A bare glass door, 4 mm thick, needs something to pull it open by. The door has a 6 mm hole 20 mm from its free edge, lined by two nylon shoulder washers whose rims, 12 mm across and 1 mm thick, lie on either face. An M4 x 16 mm screw comes through from inside and stands 10 mm out of the outer washer, which is the datum for this part. The pull is up to 50 N, by finger and thumb, in a living room. The hinge caps on the same glass are black. The yearly need is 3,000.

The part is round, small and threaded, so I turn it from bar: aluminium 6061-T6, anodised black to go with the hinge caps. At 3,000 a year this needs no mould.

The base is 12 across, the same as the washer, so it bears on nearly the whole rim. The length is 22. Between 6 and 16 from the base, an arc of radius 12 narrows the body to 9.8, which gives finger and thumb a hold when they pull.

The M4 thread is 12 deep for the 10 of screw, so the screw clamps the glass before it runs out of thread. The 3.3 core hole goes on to 15 to give the tap room, and leaves 7 solid at the front. Around the thread, the waist still has a wall of 2.9.

The front edge is rounded to 1 for the fingers, and the base edge has a 0.5 chamfer.

The part in OpenSCAD (millimetres):

```openscad
// Knob.

$fn = 96;

EDGE_BREAK = 0.5;
KNOB_D = 12;
KNOB_L = 22;
KNOB_R = 1;
WAIST_AT = 6;
WAIST_L = 10;
WAIST_R = 12;
M4 = 4;
M4_CORE = 3.3;
KNOB_THREAD = 12;
KNOB_DRILL = 15;

r = KNOB_D / 2;
waist_depth = WAIST_R - sqrt(pow(WAIST_R, 2) - pow(WAIST_L / 2, 2));
waist_angle = asin(WAIST_L / 2 / WAIST_R);

eps = 0.01;
steps = 24;

// Points of an arc about c, from angle a0 to a1
function arc(c, radius, a0, a1) = [
    for (i = [0 : steps])
        let (a = a0 + (a1 - a0) * i / steps)
            c + radius * [cos(a), sin(a)]
];

module profile() {
    polygon(concat(
        [[0, 0], [r - EDGE_BREAK, 0], [r, EDGE_BREAK]],
        arc([r - waist_depth + WAIST_R, WAIST_AT + WAIST_L / 2],
            WAIST_R, 180 + waist_angle, 180 - waist_angle),
        arc([r - KNOB_R, KNOB_L - KNOB_R], KNOB_R, 0, 90),
        [[0, KNOB_L]]
    ));
}

module hole(d, depth) {
    translate([0, 0, -eps])
        cylinder(d = d, h = depth + eps);
}

difference() {
    rotate_extrude() profile();
    hole(M4_CORE, KNOB_DRILL);
    hole(M4, KNOB_THREAD);
}
```
